- Job: the face of a 19-inch, one-unit patch panel. It hangs the panel in the rack and surrounds two rows of jacks.
- Datum: x from the centre, y back from the front, z up from the bottom edge; mm.
- Rack: face 482.6 x 43.7; M6 holes at x ±232.55, 31.75 apart in height; everything behind the ears passes a 450 opening.
- Jacks: six, 127.2 x 13.5 with slight draft, flush with the front, entering from behind. Centres x 0 and ±142, z 12.58 and 32.29.
- Tray, steel, to be joined permanently: floor 420 wide, underside at z 1.52, starting at y 3.5, with a lap of 11 or more; two upright tabs against the back of the face, x 211 to 224, z 5.5 to 37.5.
- Terminals are worked from above, from y 23 back.
- Load: 50 N of cable, 100 behind the face.
- Dry indoor air; 20,000 a year.

The face needs stiffness across six large openings and flat ears, so it is a channel of 1.52 mm DC01 steel, made in a progressive die and powder coated once the tray is welded on.

The bottom flange is 18 deep, which gives the tray a 14.5 mm lap. The top flange is only 8, well clear of the terminals. Both are 436 long and pass the rack opening. Where they end, reliefs 2.4 wide run 3.2 in from the edge, past the bend's end at 2.3, so the ears stay flat.

Windows of 127.8 x 14.2 leave about 0.4 round each drafted jack before coating. They stay about 2 mm clear of the top bend and 3 mm clear of the bottom one, with a 5.5 mm strip between the rows.

The rack slots are 11.5 x 7.2. Their centres sit 0.5 inboard of the rack's holes, which leaves 3.5 mm of steel at the ear's edge and still covers the M6 screws.

CAD program (CadQuery, mm):

```python
"""Front frame."""

import cadquery as cq

GANG_PITCH = 142
GANG_XS = [-GANG_PITCH, 0, GANG_PITCH]
FACE_W, FACE_H, FACE_R = 482.6, 43.7, 3
RACK_X, RACK_Z = 465.1, 31.75
SLOT_L, SLOT_W, SLOT_INSET = 11.5, 7.2, 0.5  # for M6 rack screws
FRAME_T, BEND_R = 1.52, 0.8
FLANGE_L, TOP_FLANGE = 436, 8
BOTTOM_FLANGE = 18
RELIEF_W, RELIEF_DEPTH = 2.4, 3.2  # half a thickness past the bend
WINDOW_W, WINDOW_H, WINDOW_R = 127.8, 14.2, 0.3
SHELF_T = 1.21
CLINCH_H = 1.5
POST_L = 17
BOARD_T = 1.6
JACK_H = 13.5
DECK_PITCH = SHELF_T + CLINCH_H + POST_L
TRAY_Z, SHELF_Z = FRAME_T, FRAME_T + DECK_PITCH
FLOOR_ZS = [TRAY_Z + SHELF_T, SHELF_Z + SHELF_T]  # top faces
BOARD_ZS = [z + CLINCH_H + BOARD_T for z in FLOOR_ZS]  # top faces
WINDOW_AT = [(x, z + JACK_H / 2) for z in BOARD_ZS for x in GANG_XS]
SLOT_AT = [(x * (RACK_X / 2 - SLOT_INSET), (FACE_H + z * RACK_Z) / 2) for x in (-1, 1) for z in (-1, 1)]

channel = (
    cq.Workplane("YZ")
    .polyline([(0, 0), (BOTTOM_FLANGE, 0), (BOTTOM_FLANGE, FRAME_T), (FRAME_T, FRAME_T),
               (FRAME_T, FACE_H - FRAME_T), (TOP_FLANGE, FACE_H - FRAME_T), (TOP_FLANGE, FACE_H), (0, FACE_H)])
    .close()
    .extrude(FLANGE_L / 2, both=True)
    .edges("|X").edges(">>Y[1]").fillet(BEND_R)
    .edges("|X").edges("<Y").fillet(BEND_R + FRAME_T)
)

reliefs = (
    cq.Workplane("XZ", origin=(0, 0, FACE_H / 2))
    .rarray(FLANGE_L + RELIEF_W, FACE_H, 2, 2)
    .slot2D(2 * RELIEF_DEPTH, RELIEF_W, 90)
    .extrude(-FRAME_T)
)
slots = cq.Workplane("XZ").pushPoints(SLOT_AT).slot2D(SLOT_L, SLOT_W).extrude(-FRAME_T)
ears = (
    cq.Workplane("XY")
    .box(FACE_W, FRAME_T, FACE_H, centered=(True, False, False))
    .edges("|Y").fillet(FACE_R)
    .cut(cq.Workplane("XY").box(FLANGE_L, FRAME_T, FACE_H, centered=(True, False, False)))
    .cut(reliefs)
    .cut(slots)
)

windows = (
    cq.Workplane("XZ")
    .pushPoints(WINDOW_AT)
    .rect(WINDOW_W, WINDOW_H)
    .extrude(-FRAME_T)
    .edges("|Y").fillet(WINDOW_R)
)

result = channel.union(ears).cut(windows)
```
